- Right and rear walls of the upright housing over a 3 kW servo and its reducer, on a moving carriage.
- Datum: the motor's axis and the deck.
- Inside: a mounting plate whose right face is 88 mm from the axis, with two M5 threads 12 mm up and 35 mm either side. The motor is 130 mm square and ends 414 mm up.
- The other two walls' inner faces are 88 mm to the left and 83 mm to the front. The corners are welded.
- A lid slips over the top. Its skirts reach down to 339 mm, and two M4 screws enter the right wall 369 mm up, 50 mm either side.
- The deck's edge is 115 mm behind the axis.
- The motor's heat must get out. Chips fall from above.
- Annual need: 120.

Four walls bent from one sheet would close round the brake's punch. Two walls with a single bend come off freely, and the other pair is welded to them.

I use 2 mm DC01, laser-cut and bent once, 425 mm high, which clears the motor by 11 mm. The rear wall's outer face is 85 mm behind the axis, well inside the deck's edge. The free edges stop at the inner faces of the other walls, so both corners are ready to weld.

For the heat, the rear wall has twelve slots of 120 × 6 mm in two groups. The highest ends 325 mm up, below the lid's skirt, so the lid blocks none. A 2 mm wall is too thin for an M4 thread, so its two upper holes take pressed-in nuts.

The part in build123d (millimetres):

```python
"""Housing back. The right and rear walls."""

import math
from typing import NamedTuple
from build123d import *

HANGING = (Align.CENTER, Align.CENTER, Align.MAX)
BOTH = (-1, 1)
PITCH = {4: 0.7, 5: 0.8, 6: 1, 8: 1.25, 10: 1.5, 12: 1.75, 14: 1.5, 16: 2, 20: 2.5, 25: 1.5, 36: 1.5}
TAP_DRILL = {4: 3.3, 5: 4.2, 6: 5, 8: 6.8, 10: 8.5, 12: 10.2, 14: 12.5, 16: 14, 20: 17.5, 25: 23.5, 36: 34.5}
CLINCH_NUT = {4: (5.4, 7.9, 2), 6: (8.7, 11, 4)}  # self-clinching: shank, body, height
DRILL_POINT = 0.5 / math.tan(math.radians(59))  # length of a drill's point, in diameters
RUN_OUT = 2  # pitches drilled below a blind thread
LEAD_IN = 0.5  # chamfer on seats and spigots


class Holes(NamedTuple):
    """Like holes: "plain", "tapped" or "reamed", with their mouths at points on a face that looks toward out; sink is a counterbore (d, depth)."""
    kind: str
    d: float
    out: tuple
    points: list
    depth: float
    blind: bool = False
    sink: tuple = (0, 0)

    @property
    def drill_d(self):
        return {"plain": self.d, "reamed": self.d - 0.2, "tapped": TAP_DRILL.get(self.d)}[self.kind]

    @property
    def run_out(self):
        return RUN_OUT * PITCH[self.d] if self.kind == "tapped" else LEAD_IN


def grid(xs, ys, zs):
    return [(x, y, z) for x in xs for y in ys for z in zs]


def pair(half, middle=0):
    return (middle - half, middle + half)


def facing(at, out, x_dir=None):
    return Location(Plane(at, x_dir=x_dir, z_dir=out))


SHEET_T = 2
SHEET_R = 2
PLATE_L = 176
PLATE_T = 24
HOUSING_L = 180
HOUSING_W = 170
HOUSING_H = 425
PLATE_SIDE_HOLES = [Holes("tapped", 5, (s, 0, 0), grid([s * PLATE_L / 2], pair(35), [PLATE_T / 2]), 12, blind=True) for s in BOTH]
HOUSING_HOLES = [Holes("plain", 5.5, taps.out, [(x * HOUSING_L / PLATE_L, y, z) for x, y, z in taps.points], SHEET_T) for taps in PLATE_SIDE_HOLES]
LID_L = HOUSING_L + 2 * SHEET_T
LID_SCREW_Z = -60
LID_Z = HOUSING_H + SHEET_T + SHEET_R
LID_HOLES = [Holes("plain", 4.5, (s, 0, 0), grid([s * LID_L / 2], pair(50), [LID_SCREW_Z]), SHEET_T) for s in BOTH]
HOUSING_LID_HOLES = [Holes("plain", CLINCH_NUT[4][0], holes.out, [(x * HOUSING_L / LID_L, y, LID_Z + z) for x, y, z in holes.points], SHEET_T)
    for holes in LID_HOLES]


def drill(*groups):
    """Cuts groups of holes in the part that is being built."""
    for holes in groups:
        with Locations(*[facing(point, holes.out) for point in holes.points]):
            if holes.sink[0]:
                Cylinder(holes.sink[0] / 2, holes.sink[1], align=HANGING, mode=Mode.SUBTRACT)
            Cylinder(holes.d / 2, holes.depth, align=HANGING, mode=Mode.SUBTRACT)
            if holes.blind:
                d, floor = holes.drill_d, holes.depth + holes.run_out
                add(turned([(0, 0), (d / 2, 0), (d / 2, -floor), (0, -floor - DRILL_POINT * d)]), mode=Mode.SUBTRACT)


def outline(points, plane=Plane.XY):
    """A sketch through corners (u, v) or (u, v, radius)."""
    turn = sum(a[0] * b[1] - b[0] * a[1] for a, b in zip(points, [*points[1:], points[0]]))
    with BuildSketch(plane) as sketch:
        Polygon(*[p[:2] for p in points[::1 if turn > 0 else -1]], align=None)
        for u, v, radius in (p for p in points if len(p) == 3):
            fillet(sketch.vertices().sort_by_distance((u, v, 0))[0], radius)
    return sketch.sketch


def turned(points):
    """A solid of revolution about z through corners (r, z) or (r, z, radius)."""
    with BuildPart() as part:
        revolve(outline(points, Plane.XZ).faces(), Axis.Z)
    return part.part


def folded(points, t, r, plane):
    """The section of a bent sheet: points lie on one face, the metal lies to their left, r is the inside radius."""
    corners = [Vector(p) for p in points]
    normals = [Vector(a.Y - b.Y, b.X - a.X).normalized() for a, b in zip(corners, corners[1:])]
    near, far = [], []
    for corner, m, n in zip(corners, [normals[0], *normals], [*normals, normals[-1]]):
        other, turn = corner + (m + n) * (t / (1 + m.dot(n))), round(m.cross(n).Z, 6)
        near.append((corner.X, corner.Y, r + t * (turn > 0))[:3 if turn else 2])
        far.append((other.X, other.Y, r + t * (turn < 0))[:3 if turn else 2])
    return outline(near + far[::-1], plane)


x, y = HOUSING_L / 2, HOUSING_W / 2
with BuildPart() as part:
    extrude(folded([(x, SHEET_T - y), (x, y), (SHEET_T - x, y)], SHEET_T, SHEET_R, Plane.XY), HOUSING_H)
    with BuildSketch(Plane.XZ), Locations(*grid([0], pair(70, HOUSING_H / 2), [0])), GridLocations(0, 16, 1, 6):
        SlotOverall(120, 6)  # vents
    extrude(amount=-y, mode=Mode.SUBTRACT)
    drill(HOUSING_HOLES[1], HOUSING_LID_HOLES[1])

result = part.part
```
